Please design a closure for the tilting head of a robot's wrist. Fitters put a shaft and its bevel gear in through a round mouth in the side; after that the mouth has to stay shut and keep the grease in.

The mouth is bored 100 mm. At its edge is a step, 105.4 mm across and 1.6 mm deep, for an O-ring of 2 mm cord. The faced rim round it is 142 mm across and has six M6 threads, 12 deep, evenly spaced on a 122 mm circle. Nothing inside comes within 20 mm of the rim's plane, and nothing outside is near.

The only load is the push of fresh grease being pumped in. Coolant and chips strike the outside, and the head is carried at the far end of the arm, so weight counts. Quantity: 2,000 a year.

Everything about the mouth is round, so the cap is a turned disc. Aluminium keeps the weight down at the end of the arm, and paint protects it from coolant.

A spigot of 99.96 mm, 4 mm deep, centres the cap in the bore and holds the O-ring out in its step. The flat rim then presses the 2 mm cord into 1.6 mm, a squeeze of 20%, and metal meets metal, so the fitter cannot over-tighten the seal.

The rim is 142 mm across, like the faced surface, and 6 mm thick under the six screws. The outside is flat at that height right across. The outer corner has a 1 mm chamfer.

Grease calls for no more: a flat plate only 6 mm thick, resting on the screw circle, would see 1.24 × 1 MPa × 61² / 6² = 128 MPa at 10 bar, about half the yield of 6061-T6. With the spigot the cap is 10 mm thick in the middle, and it weighs 0.34 kg. A cone rising to 13 mm inside the screws would add 0.14 kg and serve no need.

After turning, only the six 6.6 mm holes are left to drill.

The model, in CadQuery:

```python
"""Wrist cap."""

import math
import cadquery as cq


def polar(r, angle):
    return r * math.cos(math.radians(angle)), r * math.sin(math.radians(angle))


def ring(d, count, first=0):
    return [polar(d / 2, first + 360 * k / count) for k in range(count)]


SLIP = 0.04
CLEARANCE = {3: 3.4, 4: 4.5, 5: 5.5, 6: 6.6, 8: 9, 10: 11, 12: 13.5, 16: 17.5, 20: 24}
HAND_MOUTH = 100
HAND_CAP_PROFILE = [(0, -4), (49.5, -4), ((HAND_MOUTH - SLIP) / 2, -3.5), ((HAND_MOUTH - SLIP) / 2, 0), (71, 0), (71, 5), (70, 6), (0, 6)]

result = (
    cq.Workplane("XZ")
    .polyline(HAND_CAP_PROFILE)
    .close()
    .revolve(360, (0, 0), (0, 1))
)

# Clearance holes through the grip
holes = cq.Workplane("XY").pushPoints(ring(122, 6, 30)).circle(CLEARANCE[6] / 2).extrude(6)
result = result.cut(holes)
```
